The position sensor at the back of a servo motor needs a housing that can be turned to the sensor's zero and then locked.

Zero is the seat in the motor's rear cover, and distances run backward from it. The cover has a register of 48 H6, 2 deep, and three M3 threads on a 55 circle for standard servo clamps, which reach 0.4 behind the cover's face. The sensor's stator is 37 across and 16 long, from 1 to 17, and is bonded in at 100 °C. The shaft's end and its screw reach 24. The lead leaves through a snap-in bushing: hole 8 with flats at 7.3, in a panel of 1.6 at most. It reaches 7.2 inward from the panel's outer face. Wires need a few millimetres to bend. Stay within 40. It sits in a dry box, and 1,500 are needed each year.

To be turned to any angle and then locked, the can gets a servo flange: a rim 2.4 mm thick in front of a groove 2.5 wide and 44 mm across. The clamps hook into the groove at any angle.

It is 6061-T6, turned and bored from bar, so that the register and the sensor's seat come out true to each other.

The rim is turned to 47.96 mm: 0.01 of play, and 0.03 because the can cools on the bonded steel stator and stays that much wider. The seat is 37.02 mm and 17 deep. There the bore steps down to 35, and that shoulder sets the stator's depth.

The can is 35 mm long, which leaves 9.5 mm behind the shaft's screw. The wires bend beside the screw, in the 10.8 mm between the stator's back at 17 and the bushing, which reaches in to 27.8. The can's end is 1.5 mm thick, within what the bushing grips. The flatted hole lies 11 mm off centre and keeps the lead from twisting.

The part in build123d (millimetres):

```python
"""Resolver can. Its open end lies on the cover's seat at z = 0, and backward is -z."""

import math
from build123d import *

LEAD_IN = 0.5
REGISTER_PLAY = 0.01  # comes off the spigot
CAN_D, CAN_L, CAN_EDGE_R = 48, 35, 1.5
CAN_SWELL = 0.03  # comes off the can as turned: it cools on the bonded resolver stator, and its register stays so much wider
CAN_FLANGE_T = 2.4
CAN_GROOVE_D = 44
CAN_GROOVE_W = 2.5
CAN_BORE, CAN_END_T, CAN_OUTLET_R, CAN_OUTLET_ANGLE = 35, 1.5, 11, 249
RESOLVER_D = 37
RESOLVER_L = 16
RESOLVER_SINK = 1
RESOLVER_PLAY = 0.02  # of its stator in the can
SIGNAL_BUSH = (8, 7.3, 1.6, 11, 4.8, 12, 3.8)
BUSH_HOLE_CORNER_R = 2.5


def polar(r, degrees):
    return r * math.cos(math.radians(degrees)), r * math.sin(math.radians(degrees))


def outline(corners, plane=Plane.XY):
    """A closed sketch through (u, v) corners; a third number rounds the corner."""
    with BuildSketch(plane) as sketch:
        Polygon(*[c[:2] for c in corners], align=None)
        for u, v, radius in (c for c in corners if len(c) == 3):
            fillet(sketch.vertices().sort_by_distance((u, v, 0))[0], radius)
    return sketch.sketch


def section(*corners):
    """Half a section through the axis, from (radius, z) corners."""
    return outline(corners, Plane.XZ)


def tube_section(bore, d, z0, z1, edge=0.0):
    """The section of a plain ring, its edges broken by edge."""
    a, b = bore / 2, d / 2
    if not edge:
        return section((a, z0), (b, z0), (b, z1), (a, z1))
    return section((a + edge, z0), (b - edge, z0), (b, z0 + edge), (b, z1 - edge), (b - edge, z1), (a + edge, z1), (a, z1 - edge), (a, z0 + edge))


def bush_hole(d, flats, panel, *_):
    """A strain relief bushing's hole, up from z = 0; its two flats keep the lead from twisting."""
    with BuildPart() as hole:
        with BuildSketch() as sketch:
            Circle(d / 2)
            Rectangle(2 * d, flats, mode=Mode.INTERSECT)
            fillet(sketch.vertices().filter_by(lambda v: abs(v.Y) > 1), BUSH_HOLE_CORNER_R)
        extrude(amount=panel + 0.5)
    return hole.part


CAN_R = (CAN_D - REGISTER_PLAY - CAN_SWELL) / 2
CAN_SEAT = [(RESOLVER_D / 2 + LEAD_IN, 0), ((RESOLVER_D + RESOLVER_PLAY) / 2, -LEAD_IN), ((RESOLVER_D + RESOLVER_PLAY) / 2, -RESOLVER_SINK - RESOLVER_L), (CAN_BORE / 2, -RESOLVER_SINK - RESOLVER_L),
            (CAN_BORE / 2, CAN_END_T - CAN_L)]

with BuildPart() as can:
    revolve(section(*CAN_SEAT, (0, CAN_END_T - CAN_L), (0, -CAN_L), (CAN_R, -CAN_L, CAN_EDGE_R), (CAN_R, -LEAD_IN), (CAN_R - LEAD_IN, 0)), Axis.Z)
    revolve(tube_section(CAN_GROOVE_D, CAN_D + 1, -CAN_FLANGE_T - CAN_GROOVE_W, -CAN_FLANGE_T), Axis.Z, mode=Mode.SUBTRACT)
    with Locations((*polar(CAN_OUTLET_R, CAN_OUTLET_ANGLE), -CAN_L)):
        add(bush_hole(*SIGNAL_BUSH), mode=Mode.SUBTRACT)

result = can.part
```
